- Fixed axle for a twin roller that carries the upper run of a rubber track. Four per robot, 240 a year.
- Datum: outer face of the hull's frame plate, distances outward.
- Inner end: round socket of 25.3, from -6 to 0. An M10 bolt comes through the wall behind it.
- Roller: two 6204 bearings (bore 20, 14 wide) with their outer faces at 36 and 132. It must be held both ways along the axle.
- Outer end: a plate at 155, held on by an M8 screw.
- Load: in reverse at full torque the band pulls 1,930 N and turns 33 degrees over the roller, which gives 1,100 N across the axle.
- The axle must be kept from turning while its bolt is tightened.
- Mud, water, road salt.

The axle stands still and the roller turns, so the bearings' inner rings see a load from one direction and may slide on. The seat measures 19.98 after plating: I turn it to 19.964, and the zinc adds 0.008 all round. No press is needed to fit or change a roller.

The inner part is 25 across and fills the socket. Its shoulder at 36 stops the first bearing, and a groove at 132.2 takes a circlip after the second. With the circlip's own 0.1 in its groove, that leaves 0.3 of play beyond the 96 of the roller.

Supported at 0 and 155, with 550 N on each bearing, the axle bends most under the inner one: 504 N × 43 mm = 22 N m, over 783 mm³, or 28 MPa. C45 carries that easily, and zinc plating keeps rust off the seats.

The ends are tapped M10, 24 deep, and M8, 18 deep. A cross hole of 6 at 30 takes a bar that holds the axle against its bolt. It lies in the thick part, beyond the end of the M10 drilling.

The part in build123d (millimetres):

```python
"""Roller axle."""

import math
from collections import namedtuple
from build123d import *

UP = (0, 0, 1)
DOWN = (0, 0, -1)
FORWARD = (1, 0, 0)
PITCH = {3: 0.5, 4: 0.7, 5: 0.8, 6: 1, 8: 1.25, 10: 1.5, 12: 1.75}
SLIP_20 = 19.98  # g6: the inner rings of a wheel stand still, and slide on
PLATE = 6
HULL_HALF = 200
TRACK_Y = 290
WHEEL_HALF = 48
POST = 25
FRAME_Y = HULL_HALF + PLATE
OUTER_Y = 361
SPAN = OUTER_Y - FRAME_Y


def polar(d, angles):
    return [(d / 2 * math.cos(math.radians(a)), d / 2 * math.sin(math.radians(a))) for a in angles]


def outline(points, bevel=False, rounds=()):
    """A polygon; a third number rounds (or bevels) that corner. The corners in rounds are rounded in either case."""
    if sum(a[0] * b[1] - a[1] * b[0] for a, b in zip(points, [*points[1:], points[0]])) < 0:
        points = points[::-1]
    with BuildSketch() as sketch:
        Polygon(*[p[:2] for p in points], align=None)
        for x, y, size in (p for p in points if len(p) == 3):
            corner = sketch.vertices().sort_by_distance((x, y, 0))[0]
            (chamfer if bevel else fillet)(corner, size)
        for x, y, radius in rounds:
            fillet(sketch.vertices().sort_by_distance((x, y, 0))[0], radius)
    return sketch.sketch


def turn(profile, on=Plane.XZ, rounds=()):
    """Revolves (diameter, height, chamfer) corners about the plane's upright axis."""
    corners, arcs = [[(p[0] / 2, *p[1:]) for p in points] for points in (profile, rounds)]
    revolve(on * outline(corners, bevel=True, rounds=arcs), Axis(on.origin, on.y_dir))


Drilling = namedtuple("Drilling", "at along d depth tap tap_depth pitch sink", defaults=(0, 0, 0, 0))


def plain(on, spots, d, depth, sink=0):
    return [Drilling(on.from_local_coords(p), -on.z_dir, d, depth, sink=sink) for p in spots]


def tapped(on, spots, size, depth, through=False, pitch=0):
    pitch = pitch or PITCH[size]
    depth += 2 * pitch * through
    return [Drilling(on.from_local_coords(p), -on.z_dir, round(size - pitch, 1), depth + 2.5 * pitch, size, depth, pitch) for p in spots]


def drill(holes):
    """Cuts drilled holes with their points; threads are plain, at the major diameter."""
    tools = []
    for hole in holes:
        r, wide = hole.d / 2, (hole.tap or hole.d) / 2
        mouth = [(hole.sink / 2, 0), (wide, hole.sink / 2 - wide)] if hole.sink else [(wide, 0)]
        thread = [(wide, hole.tap_depth), (r, hole.tap_depth)] if hole.tap else []
        section = [(0, 0), *mouth, *thread, (r, hole.depth), (0, hole.depth + r * math.tan(math.radians(31)))]
        tool = Solid.revolve((Plane.XZ * outline(section)).face(), 360, Axis.Z)
        tools.append(Plane(hole.at, z_dir=hole.along) * tool)
    add(tools, mode=Mode.SUBTRACT)


def top(z):
    return Plane.XY.offset(z)


def underside(z):
    return Plane((0, 0, z), x_dir=FORWARD, z_dir=DOWN)


def radial(angle, r, z):
    """The plane that touches a round piece: x along its axis, z outward."""
    x, y = polar(2, [angle])[0]
    return Plane((r * x, r * y, z), x_dir=UP, z_dir=(x, y, 0))


POST_HOLES = tapped(underside(-PLATE), [(0, 0)], 10, 24) + tapped(top(SPAN), [(0, 0)], 8, 18)  # each post stands in a socket of the track frame
AXLE_TOMMY_HOLE = plain(radial(0, POST / 2, 30), [(0, 0)], 6, POST + 1)


def bearing_seat(start, half=WHEEL_HALF):
    """The corners of an axle under the two 6204 of a wheel, with the DIN 471 groove after them."""
    end = start + 2 * half + 0.2
    return [(SLIP_20, start), (SLIP_20, end), (19, end), (19, end + 1.3), (SLIP_20, end + 1.3)]


shoulder = TRACK_Y - WHEEL_HALF - FRAME_Y
with BuildPart() as axle:
    turn([(0, -PLATE), (POST, -PLATE, 1), (POST, shoulder), *bearing_seat(shoulder), (SLIP_20, SPAN, 1), (0, SPAN)])
    drill(POST_HOLES + AXLE_TOMMY_HOLE)

result = axle.part
```
